Three brackets tie the drone's plastic tank to its deck, through rubber. The tank's moulding varies, so each must be able to follow it by 2.5 mm toward or away from the tank.

Heights are from the deck. A tank boss has its M4 axis level, 28 mm up. The rubber grommet round that screw fits a 10 mm hole in a 2.5 mm panel, and has 14 mm lips. On the deck is an M4 thread, 15 mm outward from the panel's tank-side face; it must be reached from above with the tank in place.

A full tank pushes fore and aft with 100 N, shared by two brackets. Beside two of them a lid's edge lies 11 mm from the bracket's centre line. At the third, in the tail, another lid's edge lies 2.25 mm inward from the panel's tank-side face, with its top 2.5 mm up; at that height the canopy's inner wall stands 25.3 mm outward from the same face.

Pesticide may drip here. 3,600 a year.

The grommet asks for a 2.5 mm panel, so I make the whole bracket from 2.5 mm sheet, 5052-H32, cut by laser and bent once.

It is 20 mm wide, which passes the lid's edge with 1 mm to spare. The upright ends in a round eye of the same width about the 10 mm hole, so 5 mm of metal surrounds the grommet. The foot points away from the tank, where a key reaches its screw. It is 22 mm long and has a slot 4.5 mm wide that gives 2.5 mm of travel either way. Fixed to the tank first and to the deck last, the bracket finds its own place.

In the tail, the bend's outside radius of 5 mm still clears the lid by 0.4 mm when the bracket sits 2.5 mm toward the tank. The other way the canopy limits the foot: the end of a 23 mm one would come to 23 + 2.5 = 25.5 mm, 0.2 mm into the canopy's wall. At 22 mm it comes to 24.5 mm. That leaves 0.8 mm to the canopy, and a 9 mm washer still lies on the foot at either end of the slot.

With 50 N at 28 mm height, 1,400 N mm bends the foot. Beside the slot 15.5 x 2.5 mm remains: 87 MPa, under half of the 193 MPa at which 5052-H32 typically yields.

The part in build123d (millimetres):

```python
"""Tank bracket. Its slotted foot points away from the tank and is screwed down last; its upright holds the grommet of a tank boss"""

from build123d import *

ON_FLOOR = (Align.CENTER, Align.CENTER, Align.MIN)
CLEAR = {3: 3.4, 4: 4.5, 5: 5.5}  # clearance holes for metric screws
TANK_BOSS_Z = 28
TANK_ANGLE_T, TANK_ANGLE_W, TANK_FOOT, TANK_SLOT_Y, TANK_SLOT_PLAY = 2.5, 20, 22, 15, 2.5  # the slot lets each bracket be set to the tank, so far each way
BUFFER_HOLE = 10


def rounded(points):
    """A polygon through (x, y) or (x, y, corner radius)."""
    with BuildSketch() as face:
        Polygon(*[point[:2] for point in points], align=None)
        for x, y, radius in [point for point in points if len(point) == 3]:
            fillet(face.vertices().sort_by_distance((x, y, 0))[0], radius)
    return face.sketch


def bent_strip(path, thickness):
    """The section of sheet that lies left of a path, bent with an inside radius of one thickness."""
    ways = [(Vector(b) - Vector(a)).normalized() for a, b in zip(path, path[1:])]
    near, far = [], []
    for point, a, b in zip(path, ways[:1] + ways, ways + ways[-1:]):
        other, turn = Vector(point) + Vector(0, 0, 1).cross(a + b) * (thickness / (1 + a.dot(b))), a.cross(b).Z
        radii = [] if abs(turn) < 1e-6 else [2 * thickness, thickness][::1 if turn > 0 else -1]
        near.append((*point, *radii[:1]))
        far.append((other.X, other.Y, *radii[1:]))
    return rounded(near + far[::-1])


section = bent_strip([(0, TANK_BOSS_Z), (0, 0), (TANK_FOOT, 0)], TANK_ANGLE_T)
eye = Plane((0, 0, TANK_BOSS_Z), z_dir=(0, 1, 0))
with BuildPart() as bracket:
    extrude(Plane.YZ * section, TANK_ANGLE_W / 2, both=True)
    with Locations(eye):
        Cylinder(TANK_ANGLE_W / 2, TANK_ANGLE_T, align=ON_FLOOR)
        Cylinder(BUFFER_HOLE / 2, TANK_ANGLE_T, align=ON_FLOOR, mode=Mode.SUBTRACT)
    with BuildSketch():
        with Locations((0, TANK_SLOT_Y)):
            SlotCenterToCenter(2 * TANK_SLOT_PLAY, CLEAR[4], rotation=90)
    extrude(amount=TANK_ANGLE_T, mode=Mode.SUBTRACT)

result = bracket.part
```
